- Job: bed a heavy stainless pressure housing in its saddle on a towed sonar vehicle, so that metal does not fret on metal.
- Housing: 166 mm across, lying level along the vehicle.
- Saddle: a cut-out of 90.8 mm radius about the housing's axis. The gap holds this part and a steel backing shoe, which will be rolled to suit it.
- A clamping band beside the saddle pulls the housing down with 6.2 kN. Its near edge runs 16.5 mm from the saddle's middle plane.
- At one of the saddles, two stop lugs under the housing straddle this part and the shoe. Their near sides stand 15.5 mm from the saddle's middle plane.
- With the band off, the housing must not roll out over its outboard side at 35° of heel.
- Sea water, and sun on deck.
- 30 a year.

The part needs some give, but must not creep out under a standing clamp load. Chloroprene sheet does both and stands sea water and sun.

- **Thickness:** 3 mm. That leaves 4.76 mm of the gap, a stock plate size, for the shoe.
- **Reach:** 62° up the inboard side and 40° up the outboard side. The housing therefore stays in to 40° of heel, and can still be slung in from outboard.
- **Width:** 30 mm, which keeps 1.5 mm clear of the band and 0.5 mm clear of each stop lug.
- **Pressure:** the seat is 83 × (sin 62° + sin 40°) = 127 mm across, so 6.2 kN over 127 × 30 mm is 1.6 MPa.

It is cut flat with a knife as a plain strip about 156 mm long, with a short straight tail at each end, and takes its curve when it is glued into the shoe. It must not be cut by laser: burning chloroprene gives off hydrogen chloride, which is toxic and corrodes the machine. A moulded curve would need a tool for 30 pieces a year.

The part in FreeCAD (millimetres):

```python
"""Saddle liner."""

import math

import FreeCAD as App
import Part
from FreeCAD import Vector


LINER_T = 3
LINER_W = 30
LINER_ARC = (-62, 40)
TUBE_D = 166
TUBE_R = TUBE_D / 2


def arc_path(radius, start, end, tail=0.0):
    """The line of a strip rolled about the origin from one angle to another, with a straight tail at each end."""
    def point(degrees, along=0.0):
        a = math.radians(degrees)
        return Vector(radius * math.cos(a) - along * math.sin(a), -LINER_W / 2,
                      radius * math.sin(a) + along * math.cos(a))

    return [
        Part.LineSegment(point(start, -tail), point(start)),
        Part.Arc(point(start), point((start + end) / 2), point(end)),
        Part.LineSegment(point(end), point(end, tail)),
    ]


inner, outer = (arc_path(radius, LINER_ARC[0] - 90, LINER_ARC[1] - 90, tail=3)
                for radius in (TUBE_R, TUBE_R + LINER_T))

section = [
    *inner,
    Part.LineSegment(inner[-1].EndPoint, outer[-1].EndPoint),
    *reversed(outer),
    Part.LineSegment(outer[0].StartPoint, inner[0].StartPoint),
]
face = Part.Face(Part.Wire([curve.toShape() for curve in section]))
liner = face.extrude(Vector(0, LINER_W, 0))

result = liner
Part.show(result)
```
